Elbow and wrist of a robot arm share one right-angled tubular housing, open at its outer corner. This part closes that corner. Datum: where the two tube axes cross; +Y along the short leg, +Z along the barrel.
- Housing: 45 outside, leg hollow 40 across. The opening's edge, seen from the side, is a curve through (y, z) = (-15.5, 25), (-3, -3), (25, -15.5), and from its two ends runs straight out, at z = 25 and at y = 25, with both corners rounded 2.5. The leg's floor is at y = 30.
- The only place for screws is that floor: two M2 threads at x = ±10.5, z = -12.
- Inside: a drive, 39.8 across on the barrel's axis, with connectors to z = -5, loose wires behind it, and a wire post at x = 0, z = -15.5, up to y = -5.
- It must not rattle or lift at the edge when gripped.
- Two in each arm, 600 a year.

The outside carries on the housing's two 45 tubes and rounds the corner as a ball, with a 2 mm wall and 0.3 of gap to the housing's edge.

Holding it is the real problem, as the threads lie at the far end of the leg. I run two wells, 6.4 across, from the shell down to the floor. The screw heads sit 4 above it, some 42 mm below the surface, so a long key is needed.

Screws that deep don't keep the edge in line. A lip, 1.5 thick, therefore reaches 2.5 past the edge into the leg, with 0.3 of play to its wall. Its root is solid to the shell, so it can't peel off. It stops at z = -7, clear of the connectors.

Long wells and an inner lip on a curved shell would need slides in a mould. Printed in PA12 they cost nothing extra, and 600 a year is few enough for that.

CAD program (OpenSCAD, mm):

```openscad
// Elbow cap. Two screw wells stand on the leg's floor, and a lip lies inside the leg's wall.

$fn = 96;
eps = 0.01;

J3_SEAM = 35;  // from the J4 axis
J4_SEAM = 62;  // from the J3 axis
SEAM = 0.5;  // running gap between two links
CLEAR = 2.4;  // M2
COUNTERBORE = 4.2;

OUT_PROUD = 2;  // the output ring stands out of the seam, and is the pilot of the next link
OUT_FLOOR = 3;

// the elbow
d = 45;
wall = 2.5;
leg = J3_SEAM - SEAM;
barrel = J4_SEAM;
rim = [[-15.5, 25], [-3, -3], [25, -15.5]];

CAP_WALL = 2;
CAP_GAP = 0.3;
CAP_BOSS = 6.4;
CAP_CORNER = 2.5;
CAP_SCREW_GRIP = 4;  // the cover's share of a short screw
ELBOW_WELLS = [[-10.5, -12], [10.5, -12]];  // two screws lie deep in the elbow's cap, and go into the leg's floor

// locates that cap in the leg; its root is solid to the wall, from a square step at start
LIP_WIDE = 2.5;
LIP_THICK = 1.5;
LIP_BELOW = -7;
LIP_START = 4;

leg_floor = leg + SEAM - OUT_PROUD - OUT_FLOOR;
lip_d = d - 2 * wall - 2 * CAP_GAP;


// Holes or bosses along z.
module holes(spots, d, z0, z1)
    for (p = spots)
        translate([p[0], p[1], z0])
            cylinder(d = d, h = z1 - z0);

// Its x and y are a corner's x and z; its z is -y.
module down_leg()
    rotate([90, 0, 0])
        children();

// Two tubes that meet in a mitre, with a ball round the outer corner.
module corner_body(d) {
    rotate([-90, 0, 0])
        cylinder(d = d, h = leg);
    cylinder(d = d, h = barrel);
    rotate([0, 90, 0])
        rotate_extrude()
            intersection() {
                circle(d = d);
                translate([0, -d])
                    square([d, 2 * d]);
            }
}

// A parabola through three points, with the second one halfway.
function arch(p, steps = 64) =
    let (pole = 2 * p[1] - (p[0] + p[2]) / 2)
    [for (i = [0 : steps])
        let (t = i / steps)
        (1 - t) * (1 - t) * p[0] + 2 * t * (1 - t) * pole + t * t * p[2]];

// All that lies on the cap's side of its edge.
module cap_zone(gap = 0) {
    edge = [for (p = rim) p - [gap, gap]];
    far = -d;
    rotate([90, 0, 90])
        linear_extrude(height = 2 * d, center = true)
            offset(r = CAP_CORNER)
                offset(delta = -CAP_CORNER)
                    polygon(concat(
                        arch(edge),
                        [[edge[2][0], far], [far, far], [far, edge[0][1]]]
                    ));
}

module lip()
    intersection() {
        difference() {
            union() {
                intersection() {
                    down_leg()
                        holes([[0, 0]], d - CAP_WALL, -leg_floor, -LIP_START);
                    cap_zone(CAP_GAP);
                }
                down_leg()
                    holes([[0, 0]], lip_d, -leg_floor, -LIP_START);
            }
            down_leg()
                holes([[0, 0]], lip_d - 2 * LIP_THICK, -leg_floor - eps, 0);
        }
        cap_zone(-LIP_WIDE);
        translate([-d, -d, LIP_BELOW - d])
            cube([2 * d, 2 * d, d]);
    }

module wells()
    intersection() {
        down_leg()
            holes(ELBOW_WELLS, CAP_BOSS, -leg_floor, d);
        corner_body(d - CAP_WALL);
    }

module cap()
    difference() {
        union() {
            difference() {
                intersection() {
                    corner_body(d);
                    cap_zone(CAP_GAP);
                }
                corner_body(d - 2 * CAP_WALL);
            }
            lip();
            wells();
        }
        down_leg() {
            holes(ELBOW_WELLS, CLEAR, -leg_floor - eps, d);
            holes(ELBOW_WELLS, COUNTERBORE, CAP_SCREW_GRIP - leg_floor, d);
        }
    }

cap();
```
